- Holds two 60 mm fans, one above the other, behind a bulkhead at the end of battery bays 557 mm deep. Fans are changed from above and behind, with the rear cover off.
- Datum: the point midway between the fans' axes, which lie 30.5 mm above and below it.
- Fans: 60 x 60 x 25, screw holes 50 apart, bore 57, hub 31. They take 5 mm self-tapping screws from the bay's side.
- Bulkhead: flat for 61.4 mm above and below the datum, with a 54 mm opening at each fan. M3 studs stand 37 mm to one side, 50 above and below.
- Connector carriers: one for each bay lies on the bulkhead beside the fans, and floats 1.6 mm every way. Their ends, 2.6 mm thick with 4 mm corners, come within 41.5 mm of the datum on the studs' side, and reach 42.8 mm above it and 43.6 below.
- Air is drawn from the bay through the plate.
- With a module out, a 12 mm finger must reach nothing live. The fans run on 12 V.
- Two fans weigh about 130 g.
- Two plates a pack, 4,000 a year.

Fans screwed straight to the bulkhead would need a screwdriver 557 mm down a bay. On a plate of their own they are screwed together on the bench, and two nuts free the pair.

The plate is flat 1.2 mm galvanised sheet, turret-punched, with no bends. It is 122.4 mm high, 0.2 mm short of the bulkhead's bends at each end. Two small ears reach the studs 7 mm beside the fans' bodies, where a nut can be turned with the fans in place. The fan screws are countersunk, so the plate lies flat on the bulkhead.

The ears' outer corners are rounded to 3 mm. A square corner would stand only 1.1 mm from the lower connector carrier, which needs 1.6 mm to float; the rounded one leaves 2.2 mm.

Each grille is cut in the plate itself: a 54 mm circle, a 34 mm hub, a ring 2 mm wide between them and four spokes 3.5 mm wide. The hub covers the fan's own 31 mm hub and 1.5 mm of the blades' roots. The blades draw through about 990 mm², against 1,800 mm² in the fan.

The gaps are 4 mm wide, to keep a fingertip off the blades. These are not live but may be turning, at up to 6,800 rpm, and run 2.7 mm behind the plate's front face; ISO 13857 asks for 2 mm behind openings of up to 4 mm. With a 26 mm hub and no ring, the gap would be 14 mm, and a finger would touch them. To switch off a bay's fan as its module is drawn would not surely do: the fan has no brake, and may still be running down when a hand gets there.

The price is air. The open form would give the blades about 1,370 mm², so the guard takes over a quarter of their opening. At 22 m³/h, a third of the fan's free flow, the air's dynamic pressure in the gaps rises from about 12 to 23 Pa, out of the 135 Pa that the fan can build up.

The part in FreeCAD (millimetres):

```python
"""Fan plate. Carries one side's two fans, and lifts out with them once its two nuts are off. Its front face is z = 0."""

import math

import FreeCAD as App
import Part
from FreeCAD import Vector

SIDES = (1, -1)
SHEET = 1.2
FAN_PITCH = 61
FAN_HOLES = 50
GRILLE_D, GRILLE_GAP, GRILLE_RING, GRILLE_SPOKE = 54, 4, 2, 3.5  # the gaps keep a fingertip off the blades
FAN_PLATE = (63, 122.4)
FAN_EAR_AT = (37, 50)
FAN_EAR_W = 12
FAN_EAR_R = 3  # clear of the floating connector carriers
FAN_SINK = (6.6, 5.2)
SINK_D = 4.7
SINK_HOLE_D = 3.4
M3_CLEAR = 3.4


def about(centre, size):
    return (centre - size / 2, centre + size / 2)


FAN_EARS = [Vector(FAN_EAR_AT[0], s * FAN_EAR_AT[1], 0) for s in SIDES]
FAN_CORNERS = [Vector(x, y, 0) for x in about(0, FAN_HOLES) for y in about(0, FAN_HOLES)]


def sheet(centre, width, length):
    corner = centre + Vector(-width / 2, -length / 2, -SHEET)
    return Part.makeBox(width, length, SHEET, corner)


def rounds(spots, d, z0, z1, end_d=None):
    """A cylinder at each spot from z0 up to z1 on its axis, or a cone from d to end_d."""
    bases = [spot + Vector(0, 0, z0) for spot in spots]
    if end_d is None:
        return [Part.makeCylinder(d / 2, z1 - z0, base) for base in bases]
    return [Part.makeCone(d / 2, end_d / 2, z1 - z0, base) for base in bases]


def bores(shape, spots, d, z0, z1, end_d=None):
    return shape.cut(rounds(spots, d, z0, z1, end_d))


def countersinks(shape, spots, t, hole=SINK_HOLE_D, sink=SINK_D):
    shape = bores(shape, spots, hole, -t, 0)
    return bores(shape, spots, hole, (hole - sink) / 2, 0, sink)


def grille_slot(outer):
    """One opening of a grille, from this radius inward, between a spoke along x and a spoke along y."""
    side = GRILLE_SPOKE / 2
    inner = outer - GRILLE_GAP
    outer_end = math.sqrt(outer**2 - side**2)
    inner_end = math.sqrt(inner**2 - side**2)
    diagonal = Vector(math.sqrt(0.5), math.sqrt(0.5), 0)
    a, b = Vector(outer_end, side, 0), Vector(side, outer_end, 0)
    c, d = Vector(side, inner_end, 0), Vector(inner_end, side, 0)
    outline = Part.Wire([
        Part.Arc(a, diagonal * outer, b).toShape(),
        Part.LineSegment(b, c).toShape(),
        Part.Arc(c, diagonal * inner, d).toShape(),
        Part.LineSegment(d, a).toShape(),
    ])
    slot = Part.Face(outline).extrude(Vector(0, 0, -SHEET))
    corners = [e for e in slot.Edges if e.BoundBox.ZLength > SHEET / 2]
    return slot.makeFillet(1, corners)


fans, (sink, hole) = [Vector(0, y, 0) for y in about(0, FAN_PITCH)], FAN_SINK
plate = sheet(Vector(0, 0, 0), *FAN_PLATE)
plate = plate.fuse([sheet(ear, FAN_EAR_W, FAN_EAR_W) for ear in FAN_EARS]).removeSplitter()
ear_corners = [e for e in plate.Edges if e.BoundBox.ZLength > SHEET / 2 and e.BoundBox.XMin > FAN_EAR_AT[0]]
plate = plate.makeFillet(FAN_EAR_R, ear_corners)

slots = [grille_slot(GRILLE_D / 2 - k * (GRILLE_GAP + GRILLE_RING)) for k in range(2)]
grilles = [
    slot.rotated(Vector(0, 0, 0), Vector(0, 0, 1), angle).translated(fan)
    for slot in slots
    for fan in fans
    for angle in (45, 135, 225, 315)
]
plate = plate.cut(grilles)

screws = [fan + corner for fan in fans for corner in FAN_CORNERS]
plate = countersinks(plate, screws, SHEET, hole, sink)
plate = bores(plate, FAN_EARS, M3_CLEAR, -SHEET, 0)

result = plate
Part.show(result)
```
